- Pushes one jaw of a small air gripper shut. Two of them work back to back in one through bore; 800 a year.
- Datum: the middle of the bore, where the two pistons meet at rest.
- Bore: 12 mm, in hard anodised aluminium. It keeps its full fit up to 10.0 mm from the datum, then widens.
- Air comes in at the datum through a 2.5 mm passage and must start both pistons from rest. It is at 6 bar, with 8 bar proof.
- Seal: bought lip seal, 9 × 12 × 2.1 mm. It must never leave the fitted bore.
- Jaw tail: a round nose of 2.5 mm radius, 7.85 mm wide. It touches the piston 9.0 mm from the datum at rest and moves out 4.6 mm, sliding about 1 mm across.
- A cycle every 20 seconds, greased once at assembly.

The piston rubs on a hard anodised bore and under a sliding jaw tail, so I turn it from acetal, complete in one chucking. At 11.9 mm it is 0.1 mm under the bore, and the seal does the sealing.

A boss 5 mm in diameter and 1 mm high keeps the two pistons apart. Air spreads round the bosses and acts on both faces from the start. The far end is flat and 9 mm from the boss face, where the jaw tail waits.

The seal groove runs from 2.2 to 4.6 mm. At full stroke its outer edge is at 9.2 mm, still inside the fitted bore.

The nose makes a line contact: 68 N over 7.85 mm gives a peak of √(8.7 × 3200 / (π × 2.5)), about 60 MPa. Acetal takes that, but wear over long running is to be tested.

The part in OpenSCAD (millimetres):

```openscad
// Jaw piston. The two pistons rest boss to boss, and the air gets in round the bosses.

$fn = 96;

PISTON_PLAY = 0.1;
LEAD = 0.5;  // lead-in at bores and shaft ends
SEAL_SECTION = 1.5;
GLAND_W = 2.4;
GRIP_BORE = 12;
PIN_PITCH = 21;
JAW_BUMP_R = 2.5;
JAW_BUMP_Y = 1;
JAW_PISTON_BOSS = [5, 1];  // diameter, length
JAW_PISTON_GLAND = 2.2;
JAW_PISTON_L = PIN_PITCH / 2 + JAW_BUMP_Y - JAW_BUMP_R;

// A groove between two diameters that begins at z, as profile points.
function groove(outside, floor_d, z, width) = [
    [outside / 2, z],
    [floor_d / 2, z],
    [floor_d / 2, z + width],
    [outside / 2, z + width]
];

function gland(outside, bore, z) = groove(outside, bore - 2 * SEAL_SECTION, z, GLAND_W);

module piston() {
    r = (GRIP_BORE - PISTON_PLAY) / 2;
    boss_d = JAW_PISTON_BOSS[0];
    boss_l = JAW_PISTON_BOSS[1];

    rotate_extrude()
        polygon(concat(
            [[0, 0], [boss_d / 2, 0], [boss_d / 2, boss_l], [r, boss_l]],
            gland(2 * r, GRIP_BORE, JAW_PISTON_GLAND),
            [[r, JAW_PISTON_L - LEAD], [r - LEAD, JAW_PISTON_L], [0, JAW_PISTON_L]]
        ));
}

piston();
```
